- Spans the gap between a robot's two parallel link arms and shields the cable conduit that crosses there.
- Datum: shoulder axis at x = 0, z = 0; y across the arms.
- Mounting pads face each other at y = −274 and y = 318. Each covers x = −75 to 38 and z = 442 to 538, with two M8 threads at x = 0, z = 468 and 512.
- The conduit, Ø70, crosses behind, near z = 490; its front comes no closer than x = −99.
- Both arms move as one. The load is the bridge's own weight, vibration and an occasional knock.
- Dusty, sometimes wet.
- 150 a year, with no budget for press tools.

Two facing pads and a run in front of the conduit make a U. I laser-cut it from 4 mm mild steel and bend it twice on a press brake, so it needs no tool of its own. Zinc plating covers the cut edges.

The outer faces of the legs are 592 mm apart and lie flat on the pads. The web's rear face is at x = −97, which leaves 2 mm to the conduit at its closest. The legs reach forward to x = 30, far enough past the screws at x = 0, whose 9 mm holes take up small errors between the castings.

The strip is 88 mm high, inside the 96 mm pads and, except at midspan, wider than the conduit it covers. Bends have an inside radius of 4 mm, one sheet thickness. The web's lower edge rises by 20 mm toward the middle, where 68 mm of height remains, and a small rounded tab stands on the far leg.

The model, in FreeCAD:

```python
"""Cable bridge. Its lower edge is arched, and a tab stands on the far leg."""

import FreeCAD as App
import Part
from FreeCAD import Vector

FAR = Vector(0, 1, 0)
CLEARANCE = {4: 4.5, 6: 6.6, 8: 9, 10: 11, 12: 13.5, 16: 17.5, 20: 22}
BRIDGE_Z, BRIDGE_HIGH, BRIDGE_X, BRIDGE_Y, BRIDGE_LEG, BRIDGE_SHEET = 490, 88, -95, (-274, 318), 125, 4
BRIDGE_SCREWS = [(BRIDGE_X + 95, BRIDGE_Z + dz) for dz in (-22, 22)]
BRIDGE_ARCH, BRIDGE_TAB = (-160, 250, 20), (BRIDGE_X + 40, BRIDGE_X + 68, 26)  # from, to, and how high


def block(inset, radius):
    """The bridge's full block, set in from its outside, with its two upright edges at the web rounded."""
    x = BRIDGE_X - BRIDGE_SHEET / 2 + inset
    y = BRIDGE_Y[0] + inset
    solid = Part.makeBox(BRIDGE_X + BRIDGE_LEG - x, BRIDGE_Y[1] - inset - y, BRIDGE_HIGH,
                         Vector(x, y, BRIDGE_Z - BRIDGE_HIGH / 2))
    edges = [e for e in solid.Edges if e.BoundBox.ZLength > 1 and e.CenterOfMass.x < x + 0.01]
    return solid.makeFillet(radius, edges)


def punched(at, way, d):
    return Part.makeCylinder(d / 2, 16, at - way * 8, way)


(y0, y1, rise), (x0, x1, tab), low, top = BRIDGE_ARCH, BRIDGE_TAB, BRIDGE_Z - BRIDGE_HIGH / 2, BRIDGE_Z + BRIDGE_HIGH / 2
corners = [(y0, low - 1), (y0, low), ((y0 + y1) / 2, low + rise), (y1, low), (y1, low - 1)]
points = [Vector(BRIDGE_X - 10, y, z) for y, z in corners]
arch = Part.Face(Part.makePolygon(points + points[:1])).extrude(Vector(20, 0, 0))

# Sheet bent at an inside radius of one thickness
bridge = block(0, 2 * BRIDGE_SHEET).cut(block(BRIDGE_SHEET, BRIDGE_SHEET))

plate = Part.makeBox(x1 - x0, BRIDGE_SHEET, tab, Vector(x0, BRIDGE_Y[1] - BRIDGE_SHEET, top))
plate = plate.makeFillet(10, [e for e in plate.Edges
                              if e.BoundBox.YLength > 1 and e.CenterOfMass.z > top + tab - 0.01])
bridge = bridge.fuse(plate).removeSplitter()

holes = [punched(Vector(x, y, z), FAR, CLEARANCE[8]) for x, z in BRIDGE_SCREWS for y in BRIDGE_Y]
bridge = bridge.cut([arch] + holes).removeSplitter()

result = bridge
Part.show(result)
```
